- Closes the end of a robot's hollow lower arm at the elbow and lets eight cables out.
- Hub face: 94 mm opening, 122 mm outside, four M4 threads on a 106 mm circle at 45° to the arm.
- The cables, 5 to 9 mm thick, come along the arm and turn square out through the cover. They want the widest bend they can get.
- They are gripped by a bought split grommet for a 60 mm hole in a 2 mm panel.
- No load but the cables' pull; weld spatter and knocks.

A flat disc does this job. It is laser cut from 2 mm S235, which fits the grommet's groove and stands spatter, then deburred and painted. There is nothing to bend and no tool to pay for.

The disc is 118 mm across, 2 mm inside the hub's edge all round, and rests on a 12 mm wide ring of the hub.

The 60 mm hole sits 12 mm off centre, away from the arm. The cables then travel 12 mm further before they turn out, which eases their bend. The hole's edge comes to 42 mm from the centre, still inside the hub's 47 mm opening, so the back of the grommet meets no metal.

The model, in CadQuery:

```python
"""Elbow hub cover."""

import cadquery as cq

CLEAR = {2: 2.4, 3: 3.4, 4: 4.5, 5: 5.5, 6: 6.6, 8: 9, 10: 11, 12: 13.5}
SHEET = 2  # lids and covers
RV25 = dict(cover=118, cover_pcd=106)
ENTRY_HOLE = 60
ENTRY_OFF = 12
COVER_SCREWS = 4

rv = RV25

result = (
    cq.Workplane("XY")
    .circle(rv["cover"] / 2)
    .extrude(SHEET)
    .cut(cq.Workplane("XY").center(-ENTRY_OFF, 0).circle(ENTRY_HOLE / 2).extrude(SHEET))
    .cut(
        cq.Workplane("XY")
        .polarArray(rv["cover_pcd"] / 2, 180 / COVER_SCREWS, 360, COVER_SCREWS)
        .circle(CLEAR[4] / 2)
        .extrude(SHEET)
    )
)
```
